A servo motor's front bearing must not move along its bore, and this part holds it from the rear. Take the rear face of the bearing's outer ring as zero and count rearward.

The ring is 90 mm outside and sits in an aluminium hub bored to 90 mm. The hub's end face is at 2.0, is 116 mm across and has four M5 holes, 12 deep, on a 103 mm circle at 45°. Only the outermost 5 mm of the bearing's face may be touched: the shield and the turning inner ring lie inside that. A 49 mm shaft turns in the middle. The motor's winding starts at 12.7 behind, outside a diameter of 118, and screw heads must stay ahead of it.

The push is small: at most the rotor's 200 N when the motor stands shaft up. It must still clamp when hub depth varies by a tenth. 1,200 a year, dry and warm.

The keeper must press on the bearing and never bottom on the hub first. A raised pilot does this: it is 2.3 mm high where the bearing lies 2.0 mm deep, so 0.3 mm stays open under the flange and the screws always clamp the ring.

The pilot is 89.9 mm across and enters the 90 mm bore, which centres the keeper. Its 80 mm bore leaves a contact band about 4 mm wide and stays clear of the shield and shaft.

The flange is 114 mm across, inside the hub's edge and the winding, and 5.2 mm thick. An M5 cap head on it ends at 12.5 mm, just ahead of the winding. Four 5.5 mm holes take the screws.

S235 plate is ample for 200 N. The ring is laser cut, and pilot and flange face are turned in one chucking so that they are square to each other. Zinc keeps it from rusting.

CAD program (build123d, mm):

```python
"""Bearing keeper. Z runs forward from the flange's rear face; the bearing's face, the brief's zero, is at Z = 7.5."""

import math
from build123d import *

LEAD_IN = 0.5
KEEPER_D = 114
KEEPER_BORE = 80
KEEPER_T = 5.2
KEEPER_PILOT_D, KEEPER_PILOT_L = 89.9, 2.3  # enters the hub's bore and bears on the outer ring
KEEPER_CIRCLE = 103
KEEPER_HOLE = 5.5


def polar(r, degrees):
    return r * math.cos(math.radians(degrees)), r * math.sin(math.radians(degrees))


def circle_of(d, count=4, start=45):
    return [polar(d / 2, start + 360 * k / count) for k in range(count)]


def half_section(points):
    """A section to revolve about Z, from (r, z) corners; a third number rounds that corner."""
    with BuildSketch(Plane.XZ) as section:
        Polygon(*[p[:2] for p in points], align=None)
        for r, z, radius in [p for p in points if len(p) == 3]:
            fillet(section.vertices().sort_by_distance((r, z, 0))[0], radius)
    return section.sketch


KEEPER_SPOTS = circle_of(KEEPER_CIRCLE)
KEEPER_H = KEEPER_T + KEEPER_PILOT_L
KEEPER_PILOT = [(KEEPER_PILOT_D / 2 - LEAD_IN, KEEPER_H), (KEEPER_PILOT_D / 2, KEEPER_H - LEAD_IN), (KEEPER_PILOT_D / 2, KEEPER_T), (KEEPER_D / 2, KEEPER_T)]

with BuildPart() as keeper:
    revolve(half_section([(KEEPER_BORE / 2, 0), (KEEPER_BORE / 2, KEEPER_H), *KEEPER_PILOT, (KEEPER_D / 2, 0)]), Axis.Z)
    with Locations(*[(x, y, KEEPER_T) for x, y in KEEPER_SPOTS]):
        Hole(KEEPER_HOLE / 2, KEEPER_T)

result = keeper.part
```
